Six LEDs light the pipe from a ring round a crawler's camera neck, and this is the ring's back half. It holds an annular circuit board, 125 mm inside, 161 outside and 1.6 thick, which gives off up to 9 W. On the roll axis, a head 106 mm across must pass through, so that the ring can be taken off over it. The mounting face behind has two M4 threads 17 mm to each side and 65.5 mm above the axis, with a wire way between them at 64.5 mm. One face seal runs round all three, a loop 46 mm wide and 13 high, centred at the threads' height. A front half carries the windows and closes the ring; outside, the pair may reach 190 mm. The inside holds gas at 0.8 bar and the ring works under water. The yearly quantity is 120.

Heat and sealing shape this ring. Turned 6061-T6 draws the LEDs' 9 W straight from the board into metal that the water or air cools; a plastic ring would hold it in.

The ring is 180 mm outside and 108 inside, which leaves 1 mm round the head. It is 7 mm thick. A channel from 124 to 162 mm, 3 deep, takes the board and leaves a 4 mm floor behind it. Two M4 countersinks in that floor hold the ring to its mount, so no screw needs a seal of its own. The wires enter through a 5.2 mm hole.

An O-ring groove runs on each side of the channel. Between the seals the gas pushes on about 10,600 mm², or 850 N at 0.8 bar. Twelve M3 threads outside and six M2.5 inside share it, about 50 N each, and lie beyond the seals. Grooves and channel are cut in the same clamping as the face.

CAD program (build123d, mm):

```python
"""Ring housing.

Origin on the roll axis, on the mounting face. z, and so UP, points ahead to the front half; y points up, so RING_MOUNT_Z and RING_WAY_Z are laid off along y.
"""

import math
from build123d import *

UP = (0, 0, 1)
LEFT = (1, 0, 0)
SIDES = (-1, 1)  # right, left
CLEARANCE = {2: 2.4, 2.5: 2.9, 3: 3.4, 4: 4.5, 5: 5.5, 6: 6.6, 8: 9}  # ISO 273 medium
SUNK_HEAD = 2.24  # ISO 10642: head over thread diameter
GROOVE = {1: (1.4, 0.75), 1.5: (2.1, 1.15), 2: (2.7, 1.55)}  # O-ring cord: width and depth of its groove
LEAD_IN = 0.5  # chamfer on the bore's back edge
RING_MOUNT_Z = 65.5
RING_MOUNT_X = 17
RING_D = 180
RING_BORE = 108
RING_BACK_T = 7
RING_CHANNEL, RING_SEALS = (124, 162), (118, 165)
RING_FLOOR = 4
RING_WAY_D = 5.2
RING_WAY_Z = 64.5
RING_OUTER_PCD = 173
RING_INNER_PCD = 113


def facing(point, out, x_dir=None):
    """The place at a point whose z points along out."""
    return Plane(point, x_dir=x_dir, z_dir=out).location


def at(points, out):
    return Locations(*[facing(point, out) for point in points])


def ring_of(pcd, count, start=0):
    return [(pcd / 2 * math.cos(math.radians(start + 360 * k / count)), pcd / 2 * math.sin(math.radians(start + 360 * k / count))) for k in range(count)]


def half_section(*corners):
    """A turned piece's section from its corners: (diameter, z), with a third number for a chamfer or, negative, a radius."""
    with BuildSketch(Plane.XZ) as section:
        Polygon(*[(d / 2, z) for d, z, *_ in corners], align=None)
        for d, z, *edge in corners:
            if edge:
                corner = section.vertices().sort_by_distance((d / 2, z, 0))[0]
                chamfer(corner, edge[0]) if edge[0] > 0 else fillet(corner, -edge[0])
    return section.sketch


def plain_holes(points, out, d, depth):
    with at(points, out):
        Hole(d / 2, depth)


def sunk_holes(points, out, size, depth):
    with at(points, out):
        CounterSinkHole(CLEARANCE[size] / 2, SUNK_HEAD * size / 2, depth, 90)


def seal_groove(plane, loop, cord=1.5):
    """A face groove along a loop of (width, length, corner radius), or for the O-ring of that bore."""
    width, depth = GROOVE[cord]
    with BuildSketch(plane) as groove:
        if isinstance(loop, tuple):
            RectangleRounded(loop[0] + width, loop[1] + width, loop[2] + width / 2)
            RectangleRounded(loop[0] - width, loop[1] - width, loop[2] - width / 2, mode=Mode.SUBTRACT)
        else:
            Circle((loop + cord + width) / 2)
            Circle((loop + cord - width) / 2, mode=Mode.SUBTRACT)
    extrude(groove.sketch, -depth, mode=Mode.SUBTRACT)


def level(z, x=0, y=0, out=UP):
    return Plane((x, y, z), x_dir=LEFT, z_dir=out)


with BuildPart() as housing:
    revolve(half_section((RING_BORE, 0, LEAD_IN), (RING_D, 0, 1.5), (RING_D, RING_BACK_T, 0.4), (RING_BORE, RING_BACK_T)), Axis.Z)
    with BuildSketch(level(RING_BACK_T)):
        Circle(RING_CHANNEL[1] / 2)
        Circle(RING_CHANNEL[0] / 2, mode=Mode.SUBTRACT)
    extrude(amount=RING_FLOOR - RING_BACK_T, mode=Mode.SUBTRACT)
    for bore in RING_SEALS:
        seal_groove(level(RING_BACK_T), bore)
    plain_holes([(x, y, RING_BACK_T) for x, y in ring_of(RING_OUTER_PCD, 12)], UP, 3, RING_BACK_T)  # M3
    plain_holes([(x, y, RING_BACK_T) for x, y in ring_of(RING_INNER_PCD, 6)], UP, 2.5, RING_BACK_T)  # M2.5
    sunk_holes([(side * RING_MOUNT_X, RING_MOUNT_Z, RING_FLOOR) for side in SIDES], UP, 4, RING_FLOOR)
    plain_holes([(0, RING_WAY_Z, RING_FLOOR)], UP, RING_WAY_D, RING_FLOOR)

result = housing.part
```
